Design the link between an alumina tube and the metal shield tube standing inside it. It closes the vacuum wall and is also the shield's terminal. Datum: the alumina tube's upper end, heights positive into vacuum.

- Alumina: metallised head 17.37 mm across, 1.5 mm long, above a 19.6 mm step; bore 13.5 mm.
- Shield tube, Kovar: 12.5 mm across up to a shoulder at 3.9, then a lip of 11.85 mm, 0.5 mm thick, ending at 6.2.
- Users clamp a bare wire round your part: give them a round land at least 3 mm long. It must sit at least 5 mm above the earthed flange weld, which is at -5.15.

The shield passes on 100 N sideways, acting 27 mm below the datum. Bakes reach 450 °C. Make 1,000 a year.

Kovar matches both neighbours in expansion, and at this volume turning beats drawing. The part is nickel-plated for the braze, with a bare lip for the weld.

A skirt of 17.4 mm bore and 0.4 mm wall goes over the ceramic head and shrinks on. Above it the bore is 15.2 mm, which leaves a ledge of ceramic up to 0.85 mm wide for the filler ring. The outside is cut in to about 0.6 mm of wall just above the skirt, so the terminal, 1 mm thick, forces the seal less. The side load gives 2,770 N·mm / 110 mm³ = 25 MPa there.

The terminal is a 17.2 mm land, 3.4 mm long, starting 6.35 mm above the flange weld. The end plate rests on the shield's shoulder. Its 11.9 mm hole continues as a standing lip 0.5 mm thick, level with the shield's lip, so the two edges fuse with little heat.

The model, in CadQuery:

```python
"""Weld ring. The shield sleeve is welded to its standing lip; the return wire is clamped round it.

Heights are from the skirt's lower edge, 1.3 mm below the alumina tube's upper end.
"""

import cadquery as cq

TOOL_R = 0.2  # in turned and ground inside corners; the metal's square ones are drawn sharp
BREAK = 0.15  # ceramic edges, and edges that sit in a turned corner
WALL = 0.4  # Kovar, thin enough to follow the ceramic; always outside it, so that it shrinks on
LIP = 0.5  # lips that are fused edge to edge
SKIRT_D, SKIRT_L, SKIRT_R = 18.2, 1.8, 0.7
RING_D, RING_L, RING_CHAMFER = 17.2, 6.6, 0.7
SKIRT_DEPTH, RING_BORE, RING_DEPTH = 1.3, 15.2, 5.2
RING_HOLE, RING_LIP_TO = 11.9, 7.5
SKIRT_BORE, RING_LIP_D, RING_END_D = SKIRT_D - 2 * WALL, RING_HOLE + 2 * LIP, RING_D - 2 * RING_CHAMFER


def half_section(outside, inside):
    """The sketch to revolve: two rows of (diameter, z) corners, each from the air end up."""
    return cq.Workplane("XZ").polyline([(d / 2, z) for d, z in outside + inside[::-1]]).close()


def rim(d, z):
    """Picks the round edge at this (diameter, z) corner."""
    return lambda edge: (edge.geomType() == "CIRCLE"
                         and abs(edge.radius() - d / 2) + abs(edge.Center().z - z) < 0.001)


outside = [(SKIRT_D, 0), (SKIRT_D, SKIRT_L), (RING_END_D, SKIRT_L), (RING_D, SKIRT_L + RING_CHAMFER),
           (RING_D, RING_L), (RING_LIP_D, RING_L), (RING_LIP_D, RING_LIP_TO)]
inside = [(SKIRT_BORE, 0), (SKIRT_BORE, SKIRT_DEPTH), (RING_BORE, SKIRT_DEPTH), (RING_BORE, RING_DEPTH),
          (RING_HOLE, RING_DEPTH), (RING_HOLE, RING_LIP_TO)]
result = (
    half_section(outside, inside)
    .revolve(360, (0, 0, 0), (0, 1, 0))
    .edges().filter(rim(SKIRT_D, SKIRT_L)).fillet(SKIRT_R)
    .edges().filter(rim(RING_END_D, SKIRT_L)).fillet(TOOL_R)
    .edges().filter(rim(RING_D, RING_L)).chamfer(RING_CHAMFER)
    .edges().filter(rim(RING_HOLE, RING_DEPTH)).chamfer(BREAK)
)
```
